Near the top of a wafer robot's column, a hollow reducer that carries the whole arm needs a mount inside the tube. The tube has a 94 mm bore above a step to 92 mm, with M3 screws through its wall 5 mm above the step at 30, 84, 150, 210, 270 and 330°. The reducer has a 54 mm body below a 74 mm flange, with eight M3 screws on a 64 mm circle from 22.5°; three M5 standoffs at radius 38 mm and 60, 180 and 300° hang the motor from below. Extraction air must pass, as must a sensor lead through a grommet made for a 20 × 8 mm slot at 120°. Loads are 14 N m of tilt and 5 N m of torque, for 200 robots a year.

A turned ring centres the reducer in the tube without adjustment. Its 93.9 mm outside slides into the tube and rests on the step, and its 54.03 mm bore locates the reducer's body. It is 6061-T6, 10 mm thick. That puts the radial M3 threads at mid-height with 3.5 mm of metal above and below, and lets the reducer and standoff threads run right through.

Air and lead need openings that the reducer's flange doesn't cover. Three slots, 20.4 × 8 mm, are centred at radius 40.5 mm, almost wholly outside the 37 mm flange radius. They stand at 0, 120 and 240°, between the standoffs, and leave about 2 mm of rim. The slot at 120° takes the grommet. One shape serves all three.

The model, in CadQuery:

```python
"""Column head."""

import math
import cadquery as cq

FIT = 0.03  # play of a pilot in its seat
BUSH_SLOT_W = 8
BUSH_SLOT_SPAN = 12.4
COLUMN_SEAT = 94
COLUMN_FIT = 0.08
HEAD_SCREW_ANGLES = (30, 84, 150, 210, 270, 330)
HEAD_T = 10
HEAD_SLOT_R = 40.5
HEAD_SLOT_ANGLE = 120
REDUCER_BODY = 54
REDUCER_PCD = 64
STANDOFF_R = 38
PITCH = {3: 0.5}


def tapped_radial(d, z, m, depth):
    """Blind tapped hole along +X, from diameter d inwards, with its pilot drill's end."""
    r, drill_r = m / 2, (m - PITCH[m]) / 2
    mouth = d / 2
    thread_end = mouth - depth
    drill_end = thread_end - 2 * PITCH[m]
    tip = drill_end - drill_r / math.tan(math.radians(59))
    return (
        cq.Workplane("XZ", origin=(0, 0, z))
        .polyline([
            (mouth, 0), (mouth, r), (thread_end, r),
            (thread_end, drill_r), (drill_end, drill_r), (tip, 0),
        ])
        .close()
        .revolve(360, (0, 0), (1, 0))
    )


head = (
    cq.Workplane("XY")
    .circle((COLUMN_SEAT - COLUMN_FIT) / 2)
    .circle((REDUCER_BODY + FIT) / 2)
    .extrude(HEAD_T)
    .edges("%CIRCLE")
    .chamfer(0.3)
)

# for the air from the arm; the reach sensor's lead passes through the first with its plug on
head = head.cut(
    cq.Workplane("XY")
    .polarArray(HEAD_SLOT_R, HEAD_SLOT_ANGLE, 360, 3)
    .slot2D(BUSH_SLOT_SPAN + BUSH_SLOT_W, BUSH_SLOT_W, 90)
    .extrude(HEAD_T)
)

# reducer
head = (
    head.faces(">Z").workplane(origin=(0, 0, HEAD_T))
    .polarArray(REDUCER_PCD / 2, 22.5, 360, 8)
    .hole(3)
)

# standoff
head = (
    head.faces(">Z").workplane(origin=(0, 0, HEAD_T))
    .polarArray(STANDOFF_R, 60, 360, 3)
    .hole(5)
)

# tube
tube_hole = tapped_radial(COLUMN_SEAT, HEAD_T / 2, 3, 8)
for angle in HEAD_SCREW_ANGLES:
    head = head.cut(tube_hole.rotate((0, 0, 0), (0, 0, 1), angle))

result = head
```
